One lever releases a mower's rotor brake and then pulls its clutch in. 300 a year.

From its pivot, x to the rear and z up: a brake shoe on an M6 screw at (−45, 56); a 2 mm pull wire hooked in at 93 mm, 52° up from the rear; a spring's post with a 6 mm spigot at 150 mm on the same line. At rest the arm must press a switch plunger at (15, −34). It turns 23.5° in all to free the shoe and then pull the clutch in, and that also frees the plunger.

The pivot's hub has a 26 mm pilot. Across the machine, a pulley face is the datum. Bearing bolt heads end 9.8 mm inboard of it, and the hub's shoulder lies 8 mm inboard. The spring's line runs 18.7 mm inboard. The hub has 0.4 mm of end play.

The spring pulls up to 325 N, or 530 N if the clutch jams. Wet grass.

The arm has to swing in the thin gap between bolt heads and pulley, so it is a flat plate with three branches, laser cut from 6.35 mm S235. From a shoulder 8 mm inboard, that leaves 1.65 mm to the pulley, or 1.25 with the end play taken up.

The long branch is 24 mm wide. A jammed clutch gives 530 N × 57 mm = 30 N m at the wire's hole, which is about 50 MPa. The spring also pulls 14 mm inboard of the plate's middle, which can add 530 N × 14 mm = 7.4 N m across the thin way, or 46 MPa. Together that stays under 100 MPa, and S235 yields at 235. A second branch of the same width carries the shoe. An 18 mm tail has its edge on the plunger, so it needs no separate striker. The inner corner between the long branch and the shoe's is rounded to 5 mm. The four where branches run into the eye are left sharp; there the long branch's 30 N m has fallen to about 5, or 8 MPa. The 7.4 N m across the thin way doesn't fall toward the pivot, so with its 46 MPa the long branch bears up to 54 MPa at its sharp corner, still far below yield.

The pivot eye is 38 mm across with a 26.3 mm hole, and the hub is welded there. The holes for wire, post and shoe are too small and too exact for the laser here, so they are drilled in a jig, and the shoe's is tapped M6.

The model, in OpenSCAD:

```openscad
// Brake arm, drawn at its place in the machine: the pivot is at x = -278, z = 194.
//
// y = 0 is the face on the hub's shoulder, and the plate grows toward -y, to the pulley.

$fn = 96;

ARM_T = 6.35;
ROTOR = [-352, 203];
PULLEY_D = 90;
BELT_H = 8;
ARM_EYE_D = 38;
ARM_PILOT_D = 26;
BRAKE_PIVOT = [-278, 194];
BRAKE_W = 24;
BRAKE_ANGLE = 52;
BRAKE_CABLE_R = 93;
BRAKE_LINK_R = 150;
SHOE_D = 36;
SHOE_ANGLE = 58;
TAIL_ANGLE = -80;
TAIL_R = 36;
TAIL_W = 18;
POST_SPIGOT = 6;
WIRE_HOLE = 3;
FILLET_R = 5;

// The point so far from another, at an angle from the first axis toward the second.
function polar(about, reach, angle) = about + reach * [cos(angle), sin(angle)];

BRAKE_CABLE = polar(BRAKE_PIVOT, BRAKE_CABLE_R, BRAKE_ANGLE);
BRAKE_LINK = polar(BRAKE_PIVOT, BRAKE_LINK_R, BRAKE_ANGLE);
BRAKE_SHOE = polar(ROTOR, (PULLEY_D + SHOE_D) / 2 - BELT_H, SHOE_ANGLE);
BRAKE_TAIL = polar(BRAKE_PIVOT, TAIL_R, TAIL_ANGLE);

// A round-ended bar from the pivot to a point.
module bar(end, wide) {
    run = end - BRAKE_PIVOT;
    translate(BRAKE_PIVOT)
        rotate(atan2(run[1], run[0]))
            hull() {
                circle(d = wide);
                translate([norm(run), 0]) circle(d = wide);
            }
}

module plate() {
    difference() {
        union() {
            translate(BRAKE_PIVOT) circle(d = ARM_EYE_D);
            // The inner corner between the link and shoe bars is rounded.
            offset(r = -FILLET_R) offset(delta = FILLET_R) {
                bar(BRAKE_LINK, BRAKE_W);
                bar(BRAKE_SHOE, BRAKE_W);
            }
            bar(polar(BRAKE_TAIL, 6, TAIL_ANGLE), TAIL_W);
        }
        for (hole = [
            [BRAKE_PIVOT, ARM_PILOT_D + 0.3],
            [BRAKE_LINK, POST_SPIGOT + 0.2],
            [BRAKE_CABLE, WIRE_HOLE],
            [BRAKE_SHOE, 6]
        ])
            translate(hole[0]) circle(d = hole[1]);
    }
}

rotate([90, 0, 0])
    linear_extrude(height = ARM_T)
        plate();
```
